Between the two shell halves of a glazing robot, 106 mm apart, the rear of the chassis lies open to rain and needs closing, on 120 machines a year. Lengths are from the kingpin's axis, heights from the top of the backbone tube. At the rear, a plate's face 241 mm behind has one M6 thread 30 mm below the datum. In front, a tab leaning 12° has two M6 threads, 22 mm to each side, 150 mm ahead and about 145 up. It is welded to the mast, whose rear face is 175 mm ahead at 150 up. The 25 mm kingpin comes through, and its 58 mm nuts are fitted from above once the cover is on. Under them a 90 mm cap keeps rain off the steering bearing. A tiller lead passes in a grommet for an 18 mm hole. The steering arm sweeps over it, 90° to each side; its lower edge is 139 mm up at the kingpin and falls at 10° towards its rear end.

It carries nothing but weather and the odd knock, so 2 mm S235 sheet is enough, laser-cut and bent with no tooling of its own. At 104 mm wide it leaves 1 mm to each shell half.

The rear leg is 186 mm high and takes one screw. The top slopes up forwards at 12° to meet the tab; at the kingpin it is 113 mm up, under the steering arm. Sides 36 mm deep are bent down along the top, which stiffens it and closes the gap beside the shell; notches at their rear ends keep the bends from tearing. The opening round the kingpin is 62 × 78 mm, so the 58 mm nuts go through it. Rain that gets in there under the arm falls on the cap over the steering bearing. Screw holes of 7 mm for M6 take up the weldment's errors. It is powder-coated on its own.

The model, in FreeCAD:

```python
"""Tail cover. x to the right, y forward, z up; the origin is on the kingpin's axis at the floor, 620 below the top of the backbone tube."""

import math
import FreeCAD as App
import Part
from FreeCAD import Vector

TAIL_Y = -235
END_T = 6
COVER_W, COVER_T, TAIL_COVER = 104, 2, [(TAIL_Y - END_T - 2, 494), (TAIL_Y - END_T - 2, 680), (172, 770)]
TAIL_SCREW_Z, TAIL_TOP_SCREWS, COVER_SIDE = 590, (-22, 22), 36
X, Y, Z = Vector(1, 0, 0), Vector(0, 1, 0), Vector(0, 0, 1)
SIDES = (1, -1)  # right, left


def slope(a, b):
    return math.degrees(math.atan2(b[1] - a[1], b[0] - a[0]))


TAIL_SLOPE = slope(*TAIL_COVER[1:])
TAIL_TOP = App.Placement(Vector(0, *TAIL_COVER[2]), App.Rotation(X, TAIL_SLOPE))  # the tail cover's top, at its front edge
TAIL_SCREW_BACK = 22
TAIL_GROMMET = (-28, -70)  # on the tail cover's top


def make_back(length):
    """The upright back with its bend and the first 9 of the top."""
    half, angle = COVER_W / 2, math.radians(TAIL_SLOPE)
    y, z = TAIL_COVER[1]
    inner_y = y + COVER_T
    inner_z = z + COVER_T * math.tan(angle) - COVER_T / math.cos(angle)
    end = TAIL_TOP.multVec(Vector(0, 9 - length, 0))
    inner_end = TAIL_TOP.multVec(Vector(0, 9 - length, -COVER_T))
    corners = [
        (y, TAIL_COVER[0][1]),
        (y, z),
        (end.y, end.z),
        (inner_end.y, inner_end.z),
        (inner_y, inner_z),
        (inner_y, TAIL_COVER[0][1]),
    ]
    points = [Vector(-half, *c) for c in corners]
    back = Part.Face(Part.makePolygon(points + points[:1])).extrude(X * COVER_W)
    for radius, spot in ((COVER_T, Vector(0, inner_y, inner_z)), (2 * COVER_T, Vector(0, y, z))):
        back = back.makeFillet(radius, [e for e in back.Edges if e.CenterOfMass.distanceToPoint(spot) < 1e-4])

    # bend reliefs
    for side in SIDES:
        relief = Part.makeBox(12, 3, 12, Vector(side * half - 6, 6 - length, -6))
        back = back.cut(relief.transformed(TAIL_TOP.toMatrix()))
    return back.cut(Part.makeCylinder(7 / 2, COVER_T, Vector(0, y, TAIL_SCREW_Z), Y))


def make_top(length):
    """The top with its two sides, lying flat with the middle of its front edge at the origin."""
    half, run = COVER_W / 2, length - 9
    top = Part.makeBox(COVER_W, run, COVER_SIDE, Vector(-half, -run, -COVER_SIDE))
    top = top.cut(Part.makeBox(COVER_W - 2 * COVER_T, run, COVER_SIDE - COVER_T, Vector(-half + COVER_T, -run, -COVER_SIDE)))
    for radius, z in ((COVER_T, -COVER_T), (2 * COVER_T, 0)):
        top = top.makeFillet(radius, [e for e in top.Edges if abs(e.Length - run) < 1e-4 and abs(e.CenterOfMass.z - z) < 1e-4])

    kingpin = -TAIL_COVER[2][0] / math.cos(math.radians(TAIL_SLOPE))
    opening = Part.makeBox(62, 78, COVER_T, Vector(-31, kingpin - 40, -COVER_T))
    opening = opening.makeFillet(5, [e for e in opening.Edges if abs(e.Length - COVER_T) < 1e-4])
    top = top.cut(opening)
    for d, x, y in [(7, x, -TAIL_SCREW_BACK) for x in TAIL_TOP_SCREWS] + [(18, *TAIL_GROMMET)]:
        top = top.cut(Part.makeCylinder(d / 2, COVER_T, Vector(x, y, -COVER_T), Z))
    return top


def make_tail_cover():
    length = math.dist(*TAIL_COVER[1:])
    top = make_top(length).transformed(TAIL_TOP.toMatrix())
    return make_back(length).fuse(top).removeSplitter()


result = make_tail_cover()
Part.show(result)
```
